This plate closes the rear of a cable box on a robot's base and lets the harness through into the base. 200 are needed a year.

Positions are from the plate's centre, seen from inside the box, x right and y up.
- It fills a gap 470 wide between two folded lips of the box, whose walls are 174 high, and is joined to them dust-tight.
- Its rear lies flat against the base. Behind it the base has an opening from x -162 to 162 and y -61 to 46.
- A split cable entry, 76 wide and 60 high, seals on its inner face, centred at (0, -14). The entry has four M4 screws at ±30 and ±22 from its own centre, and passes cables within a circle of 31.
- An earth bar lies on the inner face. Its two M6 screws go through into threads in the base at (200, ±42).

The gap and the box's height set the outline: a flat rectangle of 470 x 174, laser-cut from DC01 like the box it is welded into, so the seams join the same steel.

It is 3 mm thick, which helps it stay flat under the entry's seal beside a welded edge.

The cable hole is 48 across. That gives a bundle of 31 room to pass at a slant, and leaves 6 mm of land above and below for the 60 mm high entry to seal on. Four 5.4 mm holes round it take M4 clinch nuts. Their heads stand out at the rear, where the base's opening leaves room for them.

The two 7 mm holes at (200, ±42) only clear the M6 screws. These bite into the base itself, so the earth path doesn't depend on the box.

The model, in build123d:

```python
"""Box back."""

from build123d import *

def grid(x, y):
    return [(-x, -y), (x, -y), (x, y), (-x, y)]


BOX_W = 600
BOX_H = 174
BOX_LIP = 65
ENTRY_AT = (0, -14)
ENTRY_SCREWS = grid(30, 22)
EARTH_BAR_AT = (200, 0)
EARTH_BAR_SCREWS = [(0, -42), (0, 42)]
PANEL_T = 3.04


def shifted(points, by):
    return [(x + by[0], y + by[1]) for x, y in points]


with BuildPart() as plate:
    with BuildSketch():
        Rectangle(BOX_W - 2 * BOX_LIP, BOX_H)
        for points, d in (([ENTRY_AT], 48), (shifted(ENTRY_SCREWS, ENTRY_AT), 5.4), (shifted(EARTH_BAR_SCREWS, EARTH_BAR_AT), 7)):
            with Locations(*points):
                Circle(d / 2, mode=Mode.SUBTRACT)
    extrude(amount=PANEL_T)

result = plate.part
```
